At the end of a toy reaching arm sits a hollow head in two halves; this front half holds one end of the claw's pivot, and 100,000 a year must survive 910 mm drops. With x toward the claw from the pivot, y from the centre line and depth from the joint, it grips a 34 by 16 mm tube over its last 17.5 mm, to x −40, and takes 2.6 mm screws from the rear at (−51.7, ±7.6), where the tube has 5.6 mm holes for their bosses, and (−14.8, ±18). A 4 mm steel pin reaches 14 mm deep, loads this half with up to 80 N and carries 30.4 mm hubs whose face is 10 mm deep; the open jaws rest on the head at x −8, beyond the hubs. Behind them a slider, its face 7.3 mm deep, has a 5 mm guide pin ending 10.5 mm deep, which moves from x −18.9 to −28.9 and pushes down with up to 73 N.

The shape has to carry a socket, a guide and a bearing seat at once, so it is an ABS moulding with 1.6 mm walls and everything inside drawn toward the joint.

An ear reaches past the nose and stands 0.25 mm clear of the hub. The steel pin sits in a blind 4.1 mm seat about 4 mm deep, so no metal shows and the pin cannot walk out. Its pressure is only 80 / (4 × 3.75) = 5.3 MPa. The front wall is open for 17.2 mm above and below the centre line to let the hubs in. What remains beyond that is the stop for the open jaws.

Two rails, 5.5 mm apart, guide the slider's pin. A pull thrusts the pin downward, so only the lower rail has buttresses, at the start, middle and end of the travel. The tube has 0.1 mm of clearance a side, and small crush ribs at its corners take up the shake.

The part in build123d (millimetres):

```python
"""Head front.

x runs from the palm end of the toy's handle toward the claw, so the pivot is at x = 409 (PIVOT_X);
y is up from the centre line, and z (a "level") is the depth from the joint.
The shaft is the tube. A rod below the centre line pulls the slider and a spring returns it;
the ribs that keep these two in place belong to the rear half, which front = False would build.
"""

from functools import cache
from math import copysign, cos, hypot, radians, sin, sqrt, tan
from build123d import *

WALL = 1.6
RIB = 1.2
DRAFT = 1.0
RIB_DRAFT = 0.6
NOTCH_DRAFT = 3.0
ROOT_R = 0.4  # where a rib or boss meets its floor
LEAD_IN = 0.3
PLAY = 0.25  # at each side of a sliding part
PILOT_D, CLEARANCE_D, COUNTERBORE_D = 2.15, 3.0, 5.3
BOSS_D, WELL_D = 5.2, 7.5
SPIGOT_DEPTH, SPIGOT_SEAT_D = 1.0, 5.5
SCREW_SEAT = SPIGOT_DEPTH + 1.5
NECK_HALF = 21.4
STUD_HEIGHT = 0.8
OVERTRAVEL, FORETRAVEL = 2.0, 1.0  # room at each end for the play and scatter of rods and linkage
HOOK_R = 3.6
HOOK_BOSS_LEVEL = -3.0
HOOK_GUIDE = 4.0
PULL_ROD_Y, PULL_ROD_X = -14.1, (160.0, 388.0)
SPRING_D = 6.4
SPRING_Y = -9.4
SPRING_LEVEL = 2.9
SHAFT_X, SHAFT_HALF_HEIGHT, SHAFT_HALF, SHAFT_EDGE_R = (166.0, 369.0), 17.0, 8.0, 3.4
SOCKET_PLAY = 0.1
HEAD_BEARINGS = (352.4, 366.4)
CRUSH, CRUSH_WIDTH, CRUSH_FROM = 0.05, 1.0, (9.0, 1.0)  # ribs in the sockets' corners: bite a side, width, and the y and level where they begin
END_PLAY = 0.2
HEAD_STATIONS = [(351.5, 21.4, 10.6), (361.5, 21.4, 10.6), (380.0, 25.2, 14.8), (401.0, 25.2, 14.8)]  # x, half height, half thickness
HEAD_REAR, (HEAD_FRONT, HEAD_HALF_HEIGHT, HEAD_HALF) = HEAD_STATIONS[0][0], HEAD_STATIONS[-1]
HEAD_FACE_HALF, HEAD_BEVEL_SLOPE, HEAD_EDGE_R, HEAD_MOUTH_R = 16.8, 1.25, 2.4, 0.8
HEAD_STUD_X, HEAD_STUD_PITCH, HEAD_STUD_D = 389.8, 7.4, 3.2
HEAD_BANDS, HEAD_BAND_HEIGHT = [(2.8, 4.8), (5.9, 9.3)], 0.9  # from, to, at each side of the studs
EAR_TIP, EAR_TIP_HALF, EAR_ROOT_HALF = 419.2, 4.4, 16.8
PIVOT_X, PIVOT_D, PIVOT_LENGTH = 409.0, 4.0, 28.0  # ISO 2338
PIVOT_BOSS_D, RING_D, RING_HEIGHT, DOME_D, DOME_HEIGHT = 7.6, 10.2, 0.9, 6.6, 2.3
HEAD_PILOT_DEPTH = 10.8
HEAD_SCREWS = [(357.3, 7.6, None), (357.3, -7.6, None), (394.2, 18.0, None), (394.2, -18.0, None)]
JAW_SWING = 47.5
HUB_HALF = 10.0
HUB_GAP = 0.15
CRANK_R = 11.2
LINK_LENGTH = 22.0
LINK_T = 2.8
LINK_TOP = HUB_GAP + LINK_T + END_PLAY
SLIDER_FACE = 7.3
SLIDER_PIN_D = 5.0
BUTTRESS = 6.0  # length of the ribs that take the side thrust of the off-centre rod


def slider_x(swing):
    """Where the slider's pin stands when the jaws have closed by this angle."""
    return PIVOT_X - CRANK_R * sin(radians(swing)) - sqrt(LINK_LENGTH**2 - (CRANK_R * cos(radians(swing))) ** 2)


SLIDER_X = slider_x(0)
STROKE = SLIDER_X - slider_x(JAW_SWING)
KEEPER_REACH = HOOK_R + STROKE + OVERTRAVEL  # a hook's rail lies behind the straight rod over the whole travel
SLIDER_ARM = PULL_ROD_X[1] - HOOK_GUIDE - 0.3
SPRING_KEEPER = SPRING_D / 2 + PLAY - SPRING_LEVEL  # tip of the rear shells' ribs behind the spring
SHAFT_FLOOR = SHAFT_HALF - WALL
HEAD_FLOOR = HEAD_HALF - WALL
EAR_LEVEL = HUB_HALF + PLAY
HUB_SLOT_HALF = EAR_ROOT_HALF + 0.4
ON_BASE = (Align.CENTER, Align.CENTER, Align.MIN)


def outline(corners):
    """A face through corners (x, y) or (x, y, radius), listed anticlockwise."""
    with BuildSketch() as sketch:
        Polygon(*[c[:2] for c in corners], align=None)
        for x, y, radius in (c for c in corners if len(c) > 2 and c[2]):
            fillet(sketch.vertices().sort_by_distance((x, y, 0))[0], radius)
    return sketch.face()


def rectangle(x0, x1, y0, y1, radius=0):
    return outline([(x0, y0, radius), (x1, y0, radius), (x1, y1, radius), (x0, y1, radius)])


def strip(x0, x1, y, width, radius=0):
    return rectangle(x0, x1, y - width / 2, y + width / 2, radius)


def inset(face, amount):
    with BuildSketch() as sketch:
        add(face)
        offset(amount=-amount, kind=Kind.INTERSECTION)
    return sketch.face()


def prism(face, start, end, angle=DRAFT, edge=0):
    """The face at level start, drawn to level end with draft (outward if negative), its far edge rounded."""
    way = (0, 0, 1 if end > start else -1)
    with BuildPart() as solid:
        extrude(face.moved(Pos(Z=start)), amount=abs(end - start), dir=way)
        if angle:
            draft(solid.faces().filter_by(Axis.Z, reverse=True), Plane((0, 0, start), z_dir=way), angle)
        if edge:
            fillet(solid.faces().filter_by(Axis.Z).sort_by(Axis((0, 0, 0), way))[-1].edges(), edge)
    return solid.part


def rib(face, tip, floor):
    """A rib with the face's size at its tip, which thickens toward its floor and blends into it by a foot sunk in the wall."""
    root = floor + ROOT_R / 10
    with BuildPart() as solid:
        add(prism(face, tip, root, -RIB_DRAFT))
        blend = solid.edges().group_by(Axis.Z)[-1]
        add(prism(inset(face, -2 * ROOT_R), root, root + ROOT_R, 0))
        fillet([e for e in solid.edges() if any((e @ 0.5 - b @ 0.5).length < 1e-4 for b in blend)], ROOT_R)
    return solid.part


def round_feature(at, d, start, end, angle=0.0):
    """A post, boss or hole of diameter d at level start, with draft toward level end (outward if negative)."""
    with BuildPart() as solid:
        with Locations(Plane((at[0], at[1], start), z_dir=(0, 0, 1 if end > start else -1))):
            height = abs(end - start)
            if angle:
                Cone(d / 2, d / 2 - height * tan(radians(angle)), height, align=ON_BASE)
            else:
                Cylinder(d / 2, height, align=ON_BASE)
    return solid.part


def boss(at, d, tip, floor):
    with BuildSketch() as plan:
        with Locations(at[:2]):
            Circle(d / 2)
    return rib(plan.face(), tip, floor)


def socket(at, d, mouth, floor):
    """A blind hole of diameter d, with a lead-in at its mouth."""
    with BuildPart() as hole:
        add(round_feature(at, d, mouth, floor, RIB_DRAFT))
        add(round_feature(at, d + 2 * LEAD_IN, mouth, mouth + copysign(1.5 * LEAD_IN, floor - mouth), 45))
    return hole.part


def peg(at, d, root, tip, angle=RIB_DRAFT):
    """A pin with a lead-in at its tip."""
    with BuildPart() as solid:
        add(round_feature(at, d, root, tip, angle))
        chamfer(solid.faces().filter_by(Axis.Z).sort_by_distance((at[0], at[1], tip))[0].edges(), LEAD_IN)
    return solid.part


def dome(at, d, level, height):
    radius = (d * d / 4 + height * height) / (2 * height)
    with BuildPart() as solid:
        with Locations((at[0], at[1], level + height - radius)):
            Sphere(radius)
        split(bisect_by=Plane.XY.offset(level - 0.1))
    return solid.part


def screw_bosses(screws, floor, front):
    """Bosses in a front shell, wells in a rear one."""
    return [boss(s, BOSS_D if front else WELL_D, 0, floor) for s in screws]


def screw_spigots(screws):
    """The tips of the front bosses, which enter the rear wells and line the shells up."""
    return [peg(s, BOSS_D, 0, -SPIGOT_DEPTH, NOTCH_DRAFT) for s in screws]


def screw_holes(screws, half, front, depth):
    if front:
        return [socket(s, PILOT_D, -SPIGOT_DEPTH, depth) for s in screws]
    return [hole for s in screws for hole in (
        round_feature(s, SPIGOT_SEAT_D, 0, SPIGOT_DEPTH, 5), round_feature(s, CLEARANCE_D, 0, SCREW_SEAT),
        round_feature(s, COUNTERBORE_D, SCREW_SEAT, half + 2, -RIB_DRAFT))]


def shaft_body(grow=0.0, past=0.0):
    """One half of the shaft's outside, grown all round, and run on past both ends."""
    with BuildPart() as solid:
        add(prism(strip(SHAFT_X[0] - past, SHAFT_X[1] + past, 0, 2 * (SHAFT_HALF_HEIGHT + grow)), 0, SHAFT_HALF + grow))
        fillet(solid.edges().filter_by(Axis.X).group_by(Axis.Z)[-1], SHAFT_EDGE_R + grow)
    return solid.part


def shaft_socket(bearings):
    """The room for the shaft in a shell, less the crush ribs that its screws press on the shaft's corners."""
    y, level = CRUSH_FROM
    with BuildPart() as ribs:
        for x in bearings:
            for side in (1, -1):
                add(prism(rectangle(x - CRUSH_WIDTH / 2, x + CRUSH_WIDTH / 2, *sorted((side * y, side * NECK_HALF))), level, SHAFT_HALF + 1, -RIB_DRAFT))
        add(shaft_body(-CRUSH), mode=Mode.SUBTRACT)
    with BuildPart() as room:
        add(shaft_body(SOCKET_PLAY))
        add(ribs.part, mode=Mode.SUBTRACT)
    return room.part


def socket_ribs(cradle, end, way, half_height, floor):
    """The cradle of a socket, and the shoulder on which the shaft's end stops; way points from that end away from the shaft."""
    return [rib(strip(cradle - RIB / 2, cradle + RIB / 2, 0, 2 * half_height), 0, floor),
            rib(strip(*sorted((end - way * 0.3, end + way * RIB)), 0, 2 * half_height), SHAFT_FLOOR, floor)]


def head_section(x, half_height, half, grow):
    """Half of the eight-sided section at x, grown all round."""
    lean, slant = tan(radians(DRAFT)), hypot(1, HEAD_BEVEL_SLOPE)
    face = HEAD_FACE_HALF + grow * (slant - 1) / HEAD_BEVEL_SLOPE
    top, level = half_height + grow, half + grow
    knee = (level - HEAD_BEVEL_SLOPE * (top - face)) / (1 - HEAD_BEVEL_SLOPE * lean)
    side = [(top, 0), (top - knee * lean, knee, HEAD_EDGE_R + grow), (face, level, HEAD_EDGE_R + grow)]
    return Plane.YZ.offset(x) * outline(side + [(-c[0], *c[1:]) for c in reversed(side)])


@cache
def head_body(grow=0.0):
    """One half of the head without its ear, grown all round."""
    stations = [(HEAD_REAR - 2, *HEAD_STATIONS[0][1:]), *HEAD_STATIONS[1:-1], (HEAD_FRONT + 2, *HEAD_STATIONS[-1][1:])]
    with BuildPart() as solid:
        loft([head_section(*station, grow) for station in stations], ruled=True)
        add(prism(strip(HEAD_REAR - grow, HEAD_FRONT + grow, 0, 3 * HEAD_HALF_HEIGHT), 0, HEAD_HALF + 2), mode=Mode.INTERSECT)
    return solid.part


def ear_plan(wall=0.0):
    side = [(HEAD_FRONT - 4, -EAR_ROOT_HALF), (HEAD_FRONT, -EAR_ROOT_HALF), (EAR_TIP, -EAR_TIP_HALF, 1.0 + WALL)]
    plan = outline(side + [(c[0], -c[1], *c[2:]) for c in reversed(side)])
    return inset(plan, wall) if wall else plan


@cache
def head_skin():
    pivot = (PIVOT_X, 0)
    with BuildPart() as skin:
        add(head_body())
        fillet([e for e in skin.faces().sort_by(Axis.X)[0].edges() if e.center().Z > 0.1], HEAD_MOUTH_R)
        for x0, x1 in [sorted((HEAD_STUD_X + side * a, HEAD_STUD_X + side * b)) for a, b in HEAD_BANDS for side in (1, -1)]:
            with BuildPart():
                extrude(head_section(x0, HEAD_HALF_HEIGHT, HEAD_HALF, HEAD_BAND_HEIGHT), amount=x1 - x0, dir=(1, 0, 0))
                add(prism(strip(x0, x1, 0, 3 * HEAD_HALF_HEIGHT), 0, HEAD_HALF + 2, RIB_DRAFT), mode=Mode.INTERSECT)
        add([dome((HEAD_STUD_X, k * HEAD_STUD_PITCH), HEAD_STUD_D, HEAD_HALF, STUD_HEIGHT) for k in (-1, 0, 1)])
        add(prism(ear_plan(), EAR_LEVEL, HEAD_HALF, edge=0.5))
        add(round_feature(pivot, RING_D, HEAD_HALF, HEAD_HALF + RING_HEIGHT, 20))
        add(dome(pivot, DOME_D, HEAD_HALF + RING_HEIGHT, DOME_HEIGHT))
    return skin.part


front = True

floor, mouth_floor, pivot = HEAD_FLOOR, HEAD_STATIONS[0][2] - WALL, (PIVOT_X, 0)
at_mouth, at_nose = HEAD_SCREWS[:2], HEAD_SCREWS[2:]
rail_tip, rail_y = SLIDER_FACE + PLAY if front else LINK_TOP, SLIDER_PIN_D / 2 + PLAY + RIB / 2
with BuildPart() as room:
    add(head_body(-WALL))
    add(prism(ear_plan(WALL), EAR_LEVEL - 1, floor))
    add(prism(strip(HEAD_FRONT - WALL - 2, EAR_TIP + 1, 0, 2 * HUB_SLOT_HALF), 0, EAR_LEVEL))
    add(boss(pivot, PIVOT_BOSS_D, EAR_LEVEL, floor), mode=Mode.SUBTRACT)
    add(socket_ribs(HEAD_BEARINGS[1], SHAFT_X[1], 1, HEAD_HALF_HEIGHT, floor), mode=Mode.SUBTRACT)
    for side in (1, -1):  # rails for the slider's pin
        add(rib(strip(SHAFT_X[1] + RIB / 2, SLIDER_X + 2.5, side * rail_y, RIB), rail_tip, floor), mode=Mode.SUBTRACT)
    if front:
        for x in (SLIDER_X - k * STROKE / 2 for k in range(3)):
            add(rib(rectangle(x - RIB / 2, x + RIB / 2, -rail_y - BUTTRESS, -rail_y), rail_tip, floor), mode=Mode.SUBTRACT)
    else:  # one rail keeps the rod's hook in the slider, and one the spring on its seat
        add(rib(strip(PULL_ROD_X[1] - KEEPER_REACH, PULL_ROD_X[1] + 1, PULL_ROD_Y, RIB), PLAY - HOOK_BOSS_LEVEL, floor), mode=Mode.SUBTRACT)
        add(rib(strip(SHAFT_X[1] + RIB / 2, SLIDER_ARM + WALL + FORETRAVEL, SPRING_Y, RIB), SPRING_KEEPER, floor), mode=Mode.SUBTRACT)
    add(shaft_socket(HEAD_BEARINGS))
    add(screw_bosses(at_mouth, mouth_floor, front) + screw_bosses(at_nose, floor, front), mode=Mode.SUBTRACT)
with BuildPart() as shell:
    add(head_skin())
    add(room.part, mode=Mode.SUBTRACT)
    if front:
        add(screw_spigots(HEAD_SCREWS))
    add(screw_holes(at_mouth, HEAD_HALF, front, mouth_floor) + screw_holes(at_nose, HEAD_HALF, front, HEAD_PILOT_DEPTH), mode=Mode.SUBTRACT)
    add(socket(pivot, PIVOT_D + 0.1, EAR_LEVEL, PIVOT_LENGTH / 2 + 0.3), mode=Mode.SUBTRACT)
    if not front:
        mirror(about=Plane.XY, mode=Mode.REPLACE)

result = shell.part
```
